Main floor of an indoor delivery robot: it joins base, castors, cargo bin and upper frame. Datum: body centre on the floor; z up, front −y, door −x. Underside at z 205.

- Six M6 pillars below: (±140, −200), (±66, 10), (±88, 188).
- Four M5 posts above: (±120, −156), (±140, 205).
- Castor housings below at (±156, 98), four M6 each on a 74 mm circle. Each castor brings up to 370 N upward and 185 N sideways at floor level.
- Damper mounts below: M5 at (±72, −160) and (±72, −136).
- Door shaft at (−195, 160), its bearing below on three M4, 42 mm circle; latch below at (−215, −110), two M4 26 mm apart along y.
- Laser scanner at (0, −296), M3 on a 48 mm square.
- Bin: five M4 feet at (−150, −60), (110, −60), (±90, 65), (−20, 0); adjustable 1.5 mm along x.
- Upper shell: five M4 ties above at (291, 24), (±215, −242), (±197, 304).
- Door stops above: M6 at (−188, −23) and (−149, 150).
- Control board above, round (0, 278): four M3 standoffs, 130 × 74 mm apart.
- Six cliff sensors above, two M3 each: four along the front, at (±82, −291) with (±81, −281) and (±180, −263) with (±175, −254); two along the rear, at (±108, 319) with (±106, 309).
- Brake knob's bracket below: M4 at (−135, 341) and (−105, 341).
- Cables: 20 mm grommets at (±92, 268), (120, 268) and (−170, −160).
- Room: x up to 320, y −335 to 370; the door frame's back is at x −231.
- 500 a year.

Nearly everything bolts to this plate, so it is one flat sheet with its hole pattern cut in one go. That keeps door shaft, latch and bin true to each other. Laser cutting suits 500 a year with this many holes.

The castors set the material. A side force of 185 N at the floor, 205 mm below, tips a housing with 38 N m. Across the 74 mm circle that pulls an M6 screw with about 510 N. An M6 bears that easily; the sheet has more to do. The castor stands 79 mm outside the line of its two nearest pillars, so its 370 N add 29 N m. If the 179 mm of sheet between those pillars carries all 67 N m, 3 mm bends with about 250 MPa: too much for S235, but under the 355 MPa of S355. I take 3 mm S355, powder-coated.

The outline is a rounded rectangle of 616 × 686 mm, R230, which follows the egg. On the door side it is cut straight at x −228, about 3 mm behind the door frame.

The bin's feet stand on slots along x, so the bin can be set against the shut door. A 41 mm opening over each castor gives access to its end, and a 24 mm one lets the door shaft through to its bearing below. Four 20 mm holes pass the cables. Small sensor brackets screw into threads tapped in the sheet.

The model, in CadQuery:

```python
"""Deck. Its underside is drawn at z = 0, which is 205 above the floor; x and y are the body's."""

from math import comb, copysign, cos, hypot, radians, sin
import cadquery as cq

HEIGHT, WAIST_Z = 750, 242
FULLNESS = 2.8  # of every level section: 2 would be an ellipse
WAIST = (330, -347, 378)  # half width, front, back
DOME = [(WAIST_Z, *WAIST), (389, *WAIST), (484, 259, -270, 331), (648, 257, -238, 328), (718, 248, -153, 318),
        (749, 138, -27, 263), (HEIGHT, 8, 100, 116)]
BAND_T = 2
BAND_SUNK = 3
BOSS_INSET = 12
BOSS_Z = 408
BOSS_BEARINGS = (-132, -48, 0, 52, 128)  # round the body, from +x
CLEAR = {3: 3.4, 4: 4.5, 5: 5.5, 6: 6.6}
CLINCH_STANDOFFS = {3: 4.2, 4: 7.1}
SETTING = 1.5
SHEET = 3
REAR_TRACK = 312
REAR_Y = 118
TRAIL = 20
SWIVEL_Y = REAR_Y - TRAIL
PIVOT_Y = -14
ARM_X = 72
KNOB_AT = (-120, 184)
KNOB_Y = 325
KNOB_SCREWS = [(KNOB_AT[0] + way * 15, KNOB_Y + 16) for way in (-1, 1)]
EYE_REACH = 134
MOUNT_PITCH = 24
SWIVEL_BORE = 41
SWIVEL_PCD = 74
DECK_W, DECK_L, DECK_R, DECK_Y, DECK_EDGE = 616, 686, 230, 16, -228
PILLARS = [(side * x, y) for side in (-1, 1) for x, y in ((140, -200), (66, 10), (88, 188))]
POSTS = [(side * x, y) for side in (-1, 1) for x, y in ((120, -156), (140, 205))]
GROMMET_D = 20
DECK_GROMMETS = [(-92, 268), (92, 268), (120, 268), (-170, -160)]
BIN_FEET = [(-150, -60), (110, -60), (-90, 65), (90, 65), (-20, 0)]
SHAFT_AT = cq.Vector(-195, 160)
DOOR_REACH, DOOR_ELBOW, DOOR_SWING = cq.Vector(-20, -200), cq.Vector(19, -134), 110
LEVER_W = 20
TAIL_L = 44
TAIL_ANGLE = 122
PUCK_PCD = 42
LATCH_AT = cq.Vector(-215, -110)
BOLT_D = 8
LATCH_PITCH = 26
STOP_D = 10
BUFFER_D = 19
CLIFFS = (-105, -75, -125, -55, 110, 70)
CLIFF_DIP = 30
CLIFF_LEG = 56
CLIFF_SCREWS = (11, 21)
CLIFF_FLANGE = 2
BOOT_L = 8
LIDAR_Y = -296
LIDAR_PITCH = 48
BOARD_MARGIN = 5
CONTROL_AT = (0, 278)
CONTROL_SIZE = (140, 84)


def bezier(rows, t):
    n = len(rows) - 1
    return [sum(comb(n, k) * t**k * (1 - t) ** (n - k) * row[i] for k, row in enumerate(rows)) for i in range(4)]


def level(rows, t, depth):
    """(z, half width, front, back) of the surface that lies depth under the skin."""
    z, *edges = bezier(rows, t)
    dz, *slopes = bezier([[b - a for a, b in zip(p, q)] for p, q in zip(rows, rows[1:])], t)
    normals = [(abs(dz) / hypot(dz, s), abs(s) / hypot(dz, s)) for s in slopes]
    sink = sum(up for _, up in normals) / 3
    return z - copysign(sink, dz) * depth, *(e - way * depth * (1 - sink * up) / out for e, way, (out, up) in zip(edges, (1, -1, 1), normals))


def rim_point(row, bearing):
    z, half, front, back = row
    c, s = cos(radians(bearing)), sin(radians(bearing))
    r = (abs(c) ** FULLNESS + abs(s) ** FULLNESS) ** (-1 / FULLNESS)
    return cq.Vector(half * r * c, (front + back) / 2 + (back - front) / 2 * r * s, z)


def waist_row(inset, z):
    return z, *level(DOME, 0, inset)[1:]


def levels(depth):
    return [level(DOME, k / 240, depth) for k in range(241)]


def row_at(z, depth):
    rows = levels(depth)
    low, high = next((p, q) for p, q in zip(rows, rows[1:]) if q[0] >= z)
    share = (z - low[0]) / (high[0] - low[0])
    return [a + (b - a) * share for a, b in zip(low, high)]


def boss_point(bearing):
    return rim_point(row_at(BOSS_Z, BOSS_INSET), bearing)


UP = cq.Vector(0, 0, 1)
X = cq.Vector(1, 0, 0)
Y = cq.Vector(0, 1, 0)


def turned(v, angle):
    """The vector turned about z."""
    c, s = cos(radians(angle)), sin(radians(angle))
    return cq.Vector(v.x * c - v.y * s, v.x * s + v.y * c, v.z)


def grid(pitch, at=(0, 0)):
    return [(at[0] + i * pitch[0] / 2, at[1] + j * pitch[1] / 2) for i in (-1, 1) for j in (-1, 1)]


def circle_of(count, pcd, at):
    return [at + turned(X * (pcd / 2), 360 * k / count) for k in range(count)]


def board_holes(size, at=(0, 0)):
    return grid([side - 2 * BOARD_MARGIN for side in size], at)


def opened(at, reach):
    """A point of the door's arm when the door is open."""
    return at + turned(reach, -DOOR_SWING)


def cliff_feet(bearing):
    """The screws of a cliff sensor's bracket, behind its heel on the deck."""
    row = waist_row(BAND_SUNK, 0)
    way = (rim_point(row, bearing + 0.1) - rim_point(row, bearing - 0.1)).cross(UP).normalized()
    setback = CLIFF_LEG * sin(radians(CLIFF_DIP)) + (CLIFF_FLANGE + BOOT_L) * cos(radians(CLIFF_DIP))
    heel = rim_point(row, bearing) - way * (BAND_T + setback)
    return [heel - way * y for y in CLIFF_SCREWS]


SWIVELS = [cq.Vector(side * REAR_TRACK / 2, SWIVEL_Y) for side in (-1, 1)]
MOUNT_SCREWS = [(side * ARM_X, PIVOT_Y - EYE_REACH + way * MOUNT_PITCH / 2) for side in (-1, 1) for way in (-1, 1)]
LIDAR_SCREWS = grid((LIDAR_PITCH,) * 2, (0, LIDAR_Y))
SWIVEL_SCREWS = [point for at in SWIVELS for point in circle_of(4, SWIVEL_PCD, at)]
PUCK_SCREWS, LATCH_SCREWS = circle_of(3, PUCK_PCD, SHAFT_AT), [LATCH_AT + Y * (way * LATCH_PITCH / 2) for way in (-1, 1)]
TIES = [(boss_point(bearing).x, boss_point(bearing).y) for bearing in BOSS_BEARINGS]
CLIFF_FEET = [point for bearing in CLIFFS for point in cliff_feet(bearing)]
TAIL_WAY, FOREARM = turned(X, TAIL_ANGLE), (DOOR_REACH - DOOR_ELBOW).normalized()
SHUT_STOP_AT = SHAFT_AT + DOOR_ELBOW + FOREARM * 48 + UP.cross(FOREARM) * ((LEVER_W + STOP_D) / 2)
BUFFER_AT = opened(SHAFT_AT, TAIL_WAY * (TAIL_L - 1) + TAIL_WAY.cross(UP) * ((LEVER_W + BUFFER_D) / 2))


def make_deck():
    """It ends behind the door's jamb. In its slots the bin is set against the shut door."""
    kept = cq.Workplane("XY", origin=(DECK_EDGE, DECK_Y, -SHEET)).box(DECK_W, 2 * DECK_L, 3 * SHEET, centered=(False, True, False))
    deck = (
        cq.Workplane("XY")
        .moveTo(0, DECK_Y)
        .rect(DECK_W, DECK_L)
        .extrude(SHEET)
        .edges("|Z")
        .fillet(DECK_R)
        .intersect(kept)
        .edges("|Z and <X")
        .fillet(10)
    )
    for points, d in (
        (PILLARS + SWIVEL_SCREWS + [BUFFER_AT, SHUT_STOP_AT], CLEAR[6]),
        (POSTS + MOUNT_SCREWS, CLEAR[5]),
        (TIES + PUCK_SCREWS + LATCH_SCREWS, CLEAR[4]),
        (LIDAR_SCREWS, CLEAR[3]),
        (SWIVELS, SWIVEL_BORE),
        ([SHAFT_AT], PUCK_LIP),
        ([LATCH_AT], BOLT_D + 2),
        (DECK_GROMMETS, GROMMET_D),
        (board_holes(CONTROL_SIZE, CONTROL_AT), CLINCH_STANDOFFS[3]),
        (CLIFF_FEET, 3),
        (KNOB_SCREWS, 4),
    ):
        deck = deck.pushPoints(points).circle(d / 2).cutBlind(SHEET)
    return deck.pushPoints(BIN_FEET).slot2D(2 * SETTING + CLEAR[4], CLEAR[4]).cutBlind(SHEET)


PUCK_LIP = 24

result = make_deck()
```
